Design a grip that also latches a small fan module into its bay. Two are used per module, the second turned over on the far side: 200,000 a year. Depths run inward from the switch's rear face, sideways sizes from the module's centre line, heights from mid-height.

- Mount: inner face of a steel wall at 18.2, two 2 mm rivets at depth 17.8, 3.2 above and below the middle.
- An opening in that wall, heights -8 to -4.9, runs from the front back to depth 9.9.
- Bay: wall at 20.3, with a slot from depth 4 to 10, heights -8 to -5. The catch must engage there by itself on the way in, and draw back within 20 to release.
- Front plate: a slot 15.2 high, whose inner edge at 15.7 stops inward travel at depth 0 to 0.8.
- Finger force up to 20 N, pull 25 N.
- At most 20 mm may stand outside. The colour is blue.

The catch has to move 1 mm only about 12 mm from the rivets, which would leave ordinary sheet bent, so this is a spring: 0.5 mm stainless 420, formed soft in a progressive die, hardened, then painted blue.

As a strip 9 mm wide, like its waist, pressed 29 mm from the rivets, it moves the tooth 0.10 mm per newton. The model shows the leaf as fitted: free, it must lean out by 1 degree from depth 13.5, so that it presses on the wall. That adds 0.16 mm at the tooth, so about 12 N frees it. At the stop, 14 N puts 14 x 24.3 / 0.375 = 910 MPa into the waist, against a yield near 1400. The rounded waist draws bending away from the rivet holes.

The tooth is bent out of the leaf to 21, which is 0.7 into the bay's slot. A 27 degree ramp pushes it in on entry; its square front face, at depth 4.3, holds. A rounded relief lies in front of it.

Outside, the leaf steps in by 5.1 and ends in a 5.8 mm curl, 14.6 high and 16 mm proud, which rolls the sheet's end away from the fingers.

The model, in FreeCAD:

```python
"""Handle. Depth 0 lies at y = -23.5, and y runs inward; x is sideways, z is height. The grille is the front plate, the sleeve the steel wall."""

import FreeCAD as App
import Part
from FreeCAD import Vector
from math import cos, radians, sin, tan

HALF = 20  # half the width over the sheet metal
T = 0.8
THICK = 1
SLEEVE = HALF - T  # half its width outside
SLEEVE_REAR = -1.8
GRILLE_Y = -23.5
LEAF, LEAF_R, LEAF_H, LEAF_REAR = 0.5, 0.9, 14.6, SLEEVE_REAR
LEAF_X = SLEEVE - THICK  # its outer face lies on the sleeve's wall
WAIST_Y, WAIST_H, WAIST_R = (-18, -12, -7.5), 8.2, 4  # front, middle, rear: the waist takes the bending off the rivets, and ends well behind the stop
RELIEF_Y, RELIEF_Z, RELIEF_R = -21.6, -4.4, 2  # the relief before the tooth runs out at the grille's back
JOG_Y, JOG, JOG_ANGLE = -25, 5.1, 70
CURL_Y, CURL_D, CURL_TIP_D, CURL_TIP = -36.6, 5.8, 4, 150
TOOTH_X, TOOTH_Y, TOOTH_Z, TOOTH_LAND, TOOTH_R = 21, (-19.2, -14.9), -6.4, 0.6, (1, 1.3)
PIN_Y = -5.7
PIN_PITCH = 6.4
PIN_SINK = (3.5, 2.1)


def face(stops):
    """Face around stops, each a single point or the start, middle and end of an arc."""
    edges = []
    for last, stop in zip(stops[-1:] + stops[:-1], stops):
        edges.append(Part.LineSegment(last[-1], stop[0]))
        if len(stop) == 3:
            edges.append(Part.Arc(*stop))
    return Part.Face(Part.Wire([edge.toShape() for edge in edges]))


def outline(*corners):
    """Polygon through corners (u, v) or (u, v, radius)."""
    points = [Vector(c[0], c[1], 0) for c in corners]
    stops = []
    for i, (corner, point) in enumerate(zip(corners, points)):
        if len(corner) == 2:
            stops.append([point])
            continue
        radius = corner[2]
        back = (points[i - 1] - point).normalize()
        ahead = (points[(i + 1) % len(points)] - point).normalize()
        angle = back.getAngle(ahead) / 2
        reach = radius / tan(angle)
        middle = point + (back + ahead).normalize() * (radius / sin(angle) - radius)
        stops.append([point + back * reach, middle, point + ahead * reach])
    return face(stops)


def polar(centre, radius, angle):
    """Point on a circle, the angle in degrees."""
    return Vector(centre[0] + radius * cos(radians(angle)), centre[1] + radius * sin(radians(angle)), 0)


def arc(centre, radius, start, end):
    """Start, middle and end of an arc, the angles in degrees."""
    return [polar(centre, radius, angle) for angle in (start, (start + end) / 2, end)]


x, leg = LEAF_X - LEAF / 2, LEAF_X - LEAF / 2 - JOG
big, small = (CURL_D - LEAF) / 2, (CURL_TIP_D - LEAF) / 2
root = TOOTH_Z + LEAF_R  # where the tooth's bend begins

# centres of the jog's two bends, of the curl and of its tip
half, inner, outer = LEAF / 2, LEAF_R, LEAF_R + LEAF
middle_r = LEAF_R + half
setback = middle_r * tan(radians(JOG_ANGLE / 2))
bend_1 = (x - middle_r, JOG_Y + setback)
bend_2 = (leg + middle_r, JOG_Y - JOG / tan(radians(JOG_ANGLE)) - setback)
curl = (leg + big, CURL_Y)
land = leg + 2 * big
tip = (land - small, CURL_Y + 1.2 * LEAF)

profile = face([
    [Vector(x + half, LEAF_REAR, 0)],
    arc(bend_1, outer, 0, -JOG_ANGLE),
    arc(bend_2, inner, 180 - JOG_ANGLE, 180),
    arc(curl, big - half, 180, 360),
    arc(tip, small - half, 0, CURL_TIP),
    arc(tip, small + half, CURL_TIP, 0),
    arc(curl, big + half, 360, 180),
    arc(bend_2, outer, 180, 180 - JOG_ANGLE),
    arc(bend_1, inner, -JOG_ANGLE, 0),
    [Vector(x - half, LEAF_REAR, 0)],
])
handle = profile.translated(Vector(0, 0, -LEAF_H / 2)).extrude(Vector(0, 0, LEAF_H))

(front, middle, rear), edge, waist = WAIST_Y, LEAF_H / 2, WAIST_H / 2
upper = outline((front, edge), (middle, waist, WAIST_R), (rear, edge))
lower = outline((GRILLE_Y + T, -edge), (rear, -edge), (middle, -waist, WAIST_R), (TOOTH_Y[1], -waist, TOOTH_R[1]), (TOOTH_Y[1], root),
                (TOOTH_Y[0], root), (TOOTH_Y[0], RELIEF_Z, TOOTH_R[0]), (RELIEF_Y, RELIEF_Z, RELIEF_R))
side = App.Placement(Vector(x - LEAF, 0, 0), App.Rotation(Vector(1, 1, 1), 120))  # u along y, v along z
upper.Placement = side
lower.Placement = side
through = Vector(2 * LEAF, 0, 0)
pins = [
    Part.makeCylinder(PIN_SINK[1] / 2, 2 * LEAF, Vector(x - LEAF, PIN_Y, z), Vector(1, 0, 0))
    for z in (-PIN_PITCH / 2, PIN_PITCH / 2)
]
for cutter in [upper.extrude(through), lower.extrude(through)] + pins:
    handle = handle.cut(cutter)

section = outline((x - half, root + LEAF), (x - half, TOOTH_Z - LEAF, outer), (TOOTH_X, TOOTH_Z - LEAF),
                  (TOOTH_X, TOOTH_Z), (x + half, TOOTH_Z, inner), (x + half, root + LEAF))
section.Placement = App.Placement(Vector(0, TOOTH_Y[1], 0), App.Rotation(Vector(1, 0, 0), 90))  # u along x, v along z
tooth = section.extrude(Vector(0, TOOTH_Y[0] - TOOTH_Y[1], 0))

# the tooth's ramp
ramp = outline(
    (LEAF_X + LEAF_R, TOOTH_Y[1]), (TOOTH_X, TOOTH_Y[0] + TOOTH_LAND), (TOOTH_X, TOOTH_Y[1])
).extrude(Vector(0, 0, -LEAF_H))

result = handle.fuse(tooth).cut(ramp).removeSplitter()
Part.show(result)
```
